Screws are held by suction at the end of a sliding tube, with the screwdriver bit running inside it. That tube is your part.

Datum: upper face of the bronze guide, z = 0, z down.
- Guide: 5.8 mm bore, 13 mm long. The tube slides 15 mm upward in it and must not fall out below.
- Above the guide: a round chamber, 9.2 mm across. A spring 7.6 mm across presses the tube down with 2.6 N.
- Bit: 3 mm neck, point at z 42 when at rest. It turns at 3,000 rpm.
- Screw: M2.5 with a head 4.5 mm across and 1.8 mm high. It must sit square, with the bit's point just in its recess.
- Suction: 0.6 bar, drawn up round the bit. It must not lift the tube.

The end may knock against work and fixtures. We need 400 a year, apart from spares.

The stem is ground to 5.78 mm, which leaves 0.02 mm in the guide: free to slide, yet nearly airtight. A collar 8.8 mm across and 1.5 mm high keeps the tube from dropping out and takes the spring. Suction acts on 26 mm² and lifts with 1.6 N, less than the spring's 2.6 N.

Below the collar the tube is 43 mm long. Its end has a pocket 4.6 mm across and 1.5 mm deep, with a mouth widened to 5.2 mm to lead the head in. The head seats on a flat shoulder at z 41.5, so the bit's point stands 0.5 mm in the recess. The head protrudes 0.3 mm and meets the work before the rim does.

The 3.6 mm bore leaves 0.3 mm round the bit's neck for air.

The wall round the pocket is only 0.6 mm, and 0.3 mm at its mouth, and knocks must not dent it. So the tip is turned from 420 stainless steel, drilled from both ends, and hardened before grinding.

CAD program (build123d, mm):

```python
"""Nozzle tip. The origin is under its collar, on the guide's upper face when at rest; z points up here, not down as in the brief. The pocket sleeves the screw's head, suction squares it on the flat shoulder, and the bit's point stands 0.5 in its recess.

Tip, guide and bit are changed together for other screws, from M2 to M4; for M4 the spring must be stronger too, as suction lifts the wider stem with about 3.2 N."""

from build123d import *

DOWN = (0, 0, -1)
CAP_L = 13
TIP_D, TIP_OUT = 5.8, 30
TIP_BORE, TIP_COLLAR, TIP_COLLAR_D, RUNNING_PLAY = 3.6, 1.5, 8.8, 0.02
TIP_POCKET, TIP_MOUTH = (4.6, 1.5), 5.2  # for the 4.5 x 1.8 head of an ISO 7048 M2.5 screw
CUT = Mode.SUBTRACT
ON_BASE = (Align.CENTER, Align.CENTER, Align.MIN)
UNDER_TOP = (Align.CENTER, Align.CENTER, Align.MAX)


def facing(point, out, along=None):
    """A place whose z points along out."""
    return Plane(origin=point, x_dir=along, z_dir=out).location


def rod(d, zs, at=(0, 0), mode=Mode.ADD):
    """An upright cylinder between two heights."""
    with Locations((*at, min(zs))):
        Cylinder(d / 2, abs(zs[1] - zs[0]), align=ON_BASE, mode=mode)


def drilled(d, depth, out, points):
    """Holes into the face that looks along out."""
    with Locations(*[facing(p, out) for p in points]):
        Cylinder(d / 2, depth, align=UNDER_TOP, mode=CUT)


def countersunk(d, mouth, out, points):
    with Locations(*[facing(p, out) for p in points]):
        Cone(d / 2, mouth / 2, (mouth - d) / 2, align=UNDER_TOP, mode=CUT)


length = TIP_OUT + CAP_L
with BuildPart() as tip:
    rod(TIP_D - RUNNING_PLAY, (-length, 0))
    rod(TIP_COLLAR_D, (0, TIP_COLLAR))
    rod(TIP_BORE, (-length, TIP_COLLAR), mode=CUT)
    drilled(*TIP_POCKET, DOWN, [(0, 0, -length)])
    countersunk(TIP_POCKET[0], TIP_MOUTH, DOWN, [(0, 0, -length)])

result = tip.part
```
